Eight of these hold a linear stage against an upright aluminium plate. They grip the stage's base by a slot along each side, so the base needs no through holes.

Datum: the plate's face is z = 0, and the base's side is y = 0, with y pointing away from the base.

- The base's lip is 4.5 mm high. Above it the slot is 4 mm high and 5 mm deep.
- M6 threads in the plate, 12.5 mm deep, lie at y = 16 in pairs 50 mm apart.
- The plate ends at y = 25.
- Parts of the moving saddle pass at z = 18, above clamp and screws.
- In an emergency stop, with the load at one end of its travel, a clamp sees up to 800 N pulling the base off the plate.
- The clamp must press the lip even when sizes vary slightly.
- 480 a year.

The clamp works as a lever. Its toe reaches 4 mm into the slot and rests on the lip, a 2.5 mm wide heel stands on the plate, and the screws pull between them. The underside is relieved by 0.3 mm, so only toe and heel touch.

The screws sit close to the heel, and the toe gets about a quarter of their force. With 3 kN in each M6 that is about 1.4 kN, well above the 800 N. The toe is 3.8 mm thick, which leaves 0.2 mm in the slot. Over 64 mm of length it sees only about 20 MPa. The weakest section is the one through the two screw holes, at about 60 MPa, which 6061 carries easily.

I mill it from 6061 and anodise it. The screw heads are sunk to a seat at z = 3, so they end at z = 9, well below the passing saddle. An M6 × 12 then has 9 mm in the plate. The outer edge at y = 23 stays on the plate.

The model, in build123d:

```python
"""Toe clamp. Stands on its heel and presses the base's lip with its toe; y = 0 is the base's side."""

from functools import cache
from build123d import *

LIP_H = 4.5
GRID = 25  # from the clamp's middle to each screw
TOE_L, TOE_W, TOE_T = 64, 23, 8.3
TOE_SCREW_Y, TOE_SEAT = 16, 3
TOE_REACH, TOE_HEEL, TOE_RELIEF = 4, 2.5, 0.3
CLEAR = {2.5: 2.7, 3: 3.4, 4: 4.5, 5: 5.5, 6: 6.6}
COUNTERBORE = {3: 6.5, 4: 8, 5: 10, 6: 11}
BOTH = (-1, 1)
UP = (0, 0, 1)


def span(size, middle=0):
    return middle - size / 2, middle + size / 2


def facing(way, points):
    """Places at the points, with their z along way."""
    return [Location(Plane(p, z_dir=way)) for p in points]


def profile(plane, corners, w, mode=Mode.ADD):
    """An outline of (u, v) or (u, v, radius) corners on the plane, extruded from w[0] to w[1]."""
    with BuildSketch(plane.offset(w[0])) as outline:
        Polygon(*[c[:2] for c in corners], align=None)
        for u, v, radius in (c for c in corners if len(c) == 3):
            fillet(outline.vertices().sort_by_distance((u, v, 0))[0], radius)
    extrude(outline.sketch, amount=w[1] - w[0], dir=plane.z_dir, mode=mode)


@cache
def turned(*outline):
    """A solid of (radius, z) corners about z."""
    with BuildPart() as part:
        with BuildSketch(Plane.XZ):
            Polygon((0, outline[0][1]), *[c for c in outline if c[0]], (0, outline[-1][1]), align=None)
        revolve(axis=Axis.Z)
    return part.part


def bore(face, points, *outline, mode=Mode.SUBTRACT):
    shape = turned(*outline)
    with Locations(*facing(face, points)):
        add(shape, mode=mode)


def counterbore(face, points, d, sink, depth):
    bore(face, points, (COUNTERBORE[d] / 2, 0), (COUNTERBORE[d] / 2, -sink), (CLEAR[d] / 2, -sink), (CLEAR[d] / 2, -depth))


heel = TOE_W - TOE_HEEL
with BuildPart() as part:
    profile(Plane.YZ, [(-TOE_REACH, LIP_H), (TOE_RELIEF, LIP_H), (TOE_RELIEF, TOE_RELIEF), (heel, TOE_RELIEF), (heel, 0),
                       (TOE_W, 0), (TOE_W, TOE_T), (-TOE_REACH, TOE_T)], span(TOE_L))
    counterbore(UP, [(e * GRID, TOE_SCREW_Y, TOE_T) for e in BOTH], 6, TOE_T - TOE_SEAT, TOE_T)

result = part.part
```
